Inside the rear leg of an excavator's welded box boom, something must keep the box square when the bucket is dragged sideways and the swing drives, with up to 187 kN m, twist it. From the boom's foot pin, measured along the line to its nose pin and square to it, the place runs from the bottom plate's inner face at (1,600, 360) mm to the top plate's inner face at (1,310, 1,006) mm, between side plates whose inner faces are 500 mm apart. The top and sides are already welded together when it goes in, the bottom plate closes the box afterwards, top and bottom carry the boom's changing bending stress, and 100 are needed a year.

A box loses its shape under twist when its sides lean over, so the cure is a full-width plate across it. It is 500 mm wide, to meet both sides, and 20 mm thick, in S355 like the plates that it is welded to.

It is welded to the side plates only. A weld across the top or bottom plate would start cracks where the bending stress is highest, and the bottom one couldn't be reached anyway once the box is closed. The space is 708 mm high, so I make the plate 702 mm, which leaves 3 mm at each end, measured at mid-thickness. The plate stands about 8 degrees off square to the top plate and 6 to the bottom one, so its nearer edges come within 1.7 and 2.0 mm of them, which is still clear. The gaps also let the bottom plate seat on the sides without grinding.

The corners are rounded by 20 mm to pass the long welds in the corners of the box. The piece is a plain cut rectangle with no holes.

The model, in OpenSCAD:

```openscad
// Boom rear baffle, drawn flat: x runs up the plate from the bottom plate's inner face, y across the boom from its middle, z through the thickness from mid-plate.

$fn = 96;

BOOM_HALF = 275;
BOOM_FLANGE_T = 20;
BOOM_SIDE_T = 25;
BOOM_BACK_KNEE = [2465, 1722];
BOOM_BELLY_KNEE = [2768, 750];
BOOM_FOOT_R = 165;

function polar(r, angle) = r * [cos(angle), sin(angle)];

// The point of the line through a and b that has this x.
function between(a, b, x) = a + (x - a.x) / (b.x - a.x) * (b - a);

// Where a tangent from the point meets the circle of radius r about the origin.
function touch(point, r, side) =
    polar(r, atan2(point.y, point.x) + side * acos(r / norm(point)));

module window(x0, x1, y0, y1, r) {
    offset(r = r)
        offset(delta = -r)
            translate([x0, y0])
                square([x1 - x0, y1 - y0]);
}

// Extrudes the outline to thickness t about its own plane.
module plate(t) {
    linear_extrude(height = t, center = true)
        children();
}

BOOM_BACK = [touch(BOOM_BACK_KNEE, BOOM_FOOT_R, 1), BOOM_BACK_KNEE];
BOOM_BELLY = [touch(BOOM_BELLY_KNEE, BOOM_FOOT_R, -1), BOOM_BELLY_KNEE];

BAFFLE = [
    between(BOOM_BELLY[0], BOOM_BELLY[1], 1600),
    between(BOOM_BACK[0], BOOM_BACK[1], 1310)
];

half = BOOM_HALF - BOOM_SIDE_T;

plate(BOOM_FLANGE_T)
    window(3, norm(BAFFLE[1] - BAFFLE[0]) - 3, -half, half, 20);
```
